A sensor carrier in the rear of a motor is turned by hand to set its timing and must then stay there. Three clamps hold it, 15,000 a year.

- The carrier's lip is 94 mm across and 3 mm thick. It lies on the shield's face, which is the datum. Behind the lip the carrier narrows to 88 mm.
- Each clamp has an M4 thread in the shield, 52.5 mm from the carrier's axis and 9 mm deep. An M4 x 12 cap screw with a spring washer, 7.6 mm across and 0.9 mm thick, goes into it.
- The carrier with its parts weighs about 0.5 kg and sees shocks of 5 g, some 25 N.
- With the screws loosened, the carrier must turn freely. The fitter works through the motor's open rear end, so a clamp shouldn't need lining up.

A round clamp grips the same whichever way it lies, so the fitter has nothing to line up. It is a small stepped washer, turned and parted from free-cutting steel bar and zinc plated.

The head is 15 mm across. It reaches in to 45 mm from the carrier's axis, which is 2 mm over the lip and still 1 mm clear of the carrier's body. At 2.5 mm thick it leaves the M4 x 12 screw 5.6 mm of thread in the shield.

The foot is 8 mm across and stands 1.5 mm outside the lip, so the carrier can turn past it. It is 2.8 mm high where the lip is 3 mm. That gap of 0.2 mm makes sure that the head lands on the lip first; a foot of full height could take the screw's force and leave the carrier loose. The bore is 4.5 mm.

The model, in build123d:

```python
"""Tacho clamp."""

from build123d import *

CARRIER = (88, 94, 3, 71)  # body, flange, its thickness, throat
CLAMP = (15, 8, 2.5, 52.5)  # head, foot, thickness of the head, radius on the shield
CLAMP_GAP = 0.2  # under its foot, so that the lip bears
CLEARANCE = {2.5: 2.9, 3: 3.2, 4: 4.5, 5: 5.5, 6: 6.6}


def section(*points):
    """Half section through the axis, from (radius, z) or (radius, z, fillet)."""
    with BuildSketch() as half:
        Polygon(*[p[:2] for p in points], align=None)
        for radius, z, blend in (p for p in points if len(p) == 3):
            fillet(half.vertices().sort_by_distance((radius, z, 0))[0], blend)
    return Plane.XZ * half.sketch


CLAMP_OUTSIDE = [(CLAMP[1] / 2 - 0.3, CLAMP_GAP), (CLAMP[1] / 2, CLAMP_GAP + 0.3), (CLAMP[1] / 2, CARRIER[2]), (CLAMP[0] / 2, CARRIER[2]), (CLAMP[0] / 2, CARRIER[2] + CLAMP[2])]

with BuildPart() as clamp:
    revolve(section((CLEARANCE[4] / 2, CLAMP_GAP), *CLAMP_OUTSIDE, (CLEARANCE[4] / 2, CARRIER[2] + CLAMP[2])), Axis.Z)

result = clamp.part
```
